A pipe crawler's two wheel legs are joined only by a 3 mm aluminium platform, and this part stiffens it crosswise from below. It meets the platform's underside, which is the datum, and at each end an upright plate, 3 mm thick, whose inner face is 76.5 mm from the middle; each has two slots, 3.2 mm wide, from 7.1 to 15.3 and from 25.1 to 33.3 mm below the datum. Two lengthwise ribs, 3 mm thick and 21 mm deep, cross it 7 mm either side of the middle and are notched from their lower edge up to half their depth. The wheels stand outside the legs, so the crawler's weight bends the joint downwards in the middle with up to 18 N m. It works in sewage; 120 are needed a year.

The load is a sagging moment, so the platform above is pressed and my lower edge is pulled. I laser-cut a 3 mm plate of 5052 aluminium, which welds well to the platform and resists corrosion.

The ribs are notched from below, so I notch this plate from above, 3.2 mm wide and 10.5 mm deep. The lower edge, in tension, stays whole. At a notch the strip left is 10.5 × 3 mm, and its middle lies 17.25 mm below the platform's. It carries 18 / 0.01725 = 1040 N, or 33 MPa on average.

The middle is 21 mm deep like the ribs. Towards the ends the plate deepens to 46 mm, to give the upright plates a long joint. Two tabs at each end, 8 mm high, find the slots and hold everything square for welding. They are 2.5 mm long in a 3 mm plate, which leaves a recess for the weld.

CAD program (FreeCAD, mm):

```python
"""Brace."""

import math
import FreeCAD as App
import Part
from FreeCAD import Vector


def polar(radius, angle, about=(0, 0)):
    return about[0] + radius * math.cos(math.radians(angle)), about[1] + radius * math.sin(math.radians(angle))


WHEEL_R = 110
CHAIN_PITCH, CHAIN_LINKS, SPROCKET_TEETH = 6.35, 82, 24  # ISO 606 04C
LEG_LENGTH = (CHAIN_LINKS - SPROCKET_TEETH) / 2 * CHAIN_PITCH
LEG_SLOPE = 30
LEG_RISE = polar(LEG_LENGTH, LEG_SLOPE)[1]
OUTPUT = (0, WHEEL_R + LEG_RISE)
COVER_SPAN, COVER_SLANT = 72, 127.5
INPUT = polar(COVER_SPAN, COVER_SLANT, OUTPUT)
LEG_X, CORE_T, PLATE_T = 110, 20, 2
CORE_IN = LEG_X - CORE_T / 2
LEG_IN = CORE_IN - PLATE_T
COVER_T = 14
END_PAD = 4.5
PLATFORM_T = 3
PLATFORM_HALF = LEG_IN - COVER_T - END_PAD - PLATFORM_T
BRACE_FOOT = 178
RIB_X = 7
RIB_H = 21
BRACE_TABS = [(191, 199), (209, 217)]
BODY_Z = (-32, 30)
PLATFORM_Z = INPUT[1] + BODY_Z[0]


def outline(*corners):
    """A face through corners (x, y) or (x, y, radius)."""
    points, runs = [Vector(c[0], c[1], 0) for c in corners], []
    for k, (point, corner) in enumerate(zip(points, corners)):
        if len(corner) < 3:
            runs.append([point])
            continue
        back = (points[k - 1] - point).normalize()
        on = (points[(k + 1) % len(points)] - point).normalize()
        radius, half = corner[2], back.getAngle(on) / 2
        leg = radius / math.tan(half)
        middle = point + (back + on).normalize() * (radius / math.sin(half) - radius)
        runs.append([point + back * leg, middle, point + on * leg])
    edges = []
    for a, b in zip(runs, runs[1:] + runs[:1]):
        if len(a) == 3:
            edges.append(Part.Arc(*a).toShape())
        edges.append(Part.LineSegment(a[-1], b[0]).toShape())
    return Part.Face(Part.Wire(edges))


def oblong(x0, x1, y0, y1):
    return Part.makeBox(abs(x1 - x0), y1 - y0, PLATFORM_T, Vector(min(x0, x1), y0, 0))


foot, half, slot = BRACE_FOOT - PLATFORM_Z + PLATFORM_T, PLATFORM_HALF, PLATFORM_T / 2 + 0.1
right = [(half, 0), (half, foot), (half - 9, foot, 6), (half - 24, -RIB_H, 12)]
left = [(-c[0], *c[1:]) for c in reversed(right)]
brace = outline(*right, *left).extrude(Vector(0, 0, PLATFORM_T))

top = PLATFORM_Z - PLATFORM_T
tabs = [oblong(side * half, side * (half + PLATFORM_T - 0.5), low - top, high - top)
        for side in (1, -1) for low, high in BRACE_TABS]
brace = brace.multiFuse(tabs).removeSplitter()

for x in (RIB_X, -RIB_X):
    brace = brace.cut(oblong(x - slot, x + slot, -RIB_H / 2, 0))  # the lower edge, which is in tension, stays whole

result = brace
Part.show(result)
```
